The main member of an exercise bike's frame joins the rear stabilizer, crank, seat tube, fork and console mast. Positions are (ahead, above) the crank axis, in mm.

- Crank shell: 55.8 mm round, across the bike at (0, 0).
- Rear stabilizer bracket: 111.1 mm round, centred at (-330, -216).
- Seat tube: leans back 15° through (-207, 377) and lands just behind the crank.
- Two fork legs meet the sides near (246, 345).
- Console mast: butts on the front end at (488, 509), facing forward and 7° up.
- Cross tube: 25 mm, at (-224, -163).
- Cover screws: M5 inserts with 7 mm bodies, both sides, at (172, 246) and (-183, -142).
- A sensor cable enters on the left at (109, 156), through a grommet for an 8 mm hole, and runs inside to the mast.
- A 360 mm pulley turns on the crank axis, its rim 28.5 mm right of the middle plane.
- Load: 1,600 N on a pedal 170 mm ahead. Floor supports at -330 and +587.
- 3,000 a year, indoors.

The cable has to run inside and the joints lie along one bent line, so this is a single tube. I use flat oval S355, 100 mm deep and 50 mm wide with a 2.5 mm wall. The depth lies in the side view, where the bending is. The width leaves 3.5 mm to the pulley rim and gives the legs flat sides to meet.

Taking the pedal load without help from other members, the front support carries 1,600 x 500 / 917 = 872 N. At 587 mm that is 512 N m at the crank, about 43 MPa across the section pierced by the 56 mm hole.

Two bends of 300 mm centreline radius join three straights: 26° at the rear, 55° through the crank and 7° at the mast. The tube is bent first, then coped to 111.4 mm for the rear bracket and drilled in a jig, so the holes keep their places relative to one another. The cross tube's hole is 25.5 mm, because one of 25 mm, the tube's own size, would leave it no room to slide through both walls. The spine is welded and painted.

CAD program (CadQuery, mm):

```python
"""Spine. X points ahead, Y up and Z to the right; the origin is on the floor, 296 mm below the crank axis."""

from math import cos, radians, sin, tan
import cadquery as cq


def polar(point, length, angle):
    return point[0] + length * cos(radians(angle)), point[1] + length * sin(radians(angle))


SMALL_NUT_D = 7
CRANK = (0, 296)
REAR = (-330, 80)
SPINE, SPINE_WALL, SPINE_R = (100, 50), 2.5, 300
SPINE_ANGLE, STRUT_ANGLE, HEAD_ANGLE = 55, 26, 7
SPINE_KINK = polar(CRANK, -102, SPINE_ANGLE)  # strut and spine are one bent tube
SPINE_TOP = polar(CRANK, 600, SPINE_ANGLE)
SPINE_END = polar(SPINE_TOP, 145, HEAD_ANGLE)
SPINE_PATH = [polar(REAR, 20, STRUT_ANGLE), SPINE_KINK, SPINE_TOP, SPINE_END]
CABLE_IN, CABLE_HOLE = polar(CRANK, 190, SPINE_ANGLE), 16
REAR_COPE = 111.4
SHELL_D = 56
LOOP_FOOT, LOOP = (-101, 55), (-365, 222)
CROSS_D, CROSS_AT = 25, 0.465  # share of the way from LOOP_FOOT to LOOP
CROSS_HOLE = CROSS_D + 0.5  # the cross tube slides through both walls
CROSS = tuple(low + (high - low) * CROSS_AT for low, high in zip(LOOP_FOOT, LOOP))
FRAME_SCREWS = [(172, 542), (-183, 154)]


def centre_line(corners, radius):
    """Straights through the corners, joined by bends."""
    corners = [cq.Vector(*p) for p in corners]
    path = cq.Workplane("XY").moveTo(corners[0].x, corners[0].y)
    for before, corner, after in zip(corners, corners[1:], corners[2:]):
        way_in, way_out = (corner - before).normalized(), (after - corner).normalized()
        cut = radius * tan(way_in.getAngle(way_out) / 2)
        start, end = corner - way_in * cut, corner + way_out * cut
        path = path.lineTo(start.x, start.y).tangentArcPoint((end.x, end.y), relative=False)
    return path.lineTo(corners[-1].x, corners[-1].y)


# the oval's first size lies in the side view
along = cq.Vector(*SPINE_PATH[1]) - cq.Vector(*SPINE_PATH[0])
section = cq.Plane(origin=(*SPINE_PATH[0], 0), xDir=(-along.y, along.x, 0), normal=along)
spine = (
    cq.Workplane(section)
    .slot2D(*SPINE)
    .slot2D(SPINE[0] - 2 * SPINE_WALL, SPINE[1] - 2 * SPINE_WALL)
    .sweep(centre_line(SPINE_PATH, SPINE_R))
)

for point, d in (
    (REAR, REAR_COPE),
    (CRANK, SHELL_D),
    (CROSS, CROSS_HOLE),
    *((p, SMALL_NUT_D) for p in FRAME_SCREWS),
):
    spine = spine.cut(cq.Workplane("XY", origin=(*point, -30)).circle(d / 2).extrude(60))

spine = spine.cut(cq.Workplane("XY", origin=(*CABLE_IN, -30)).circle(CABLE_HOLE / 4).extrude(10))

result = spine
```
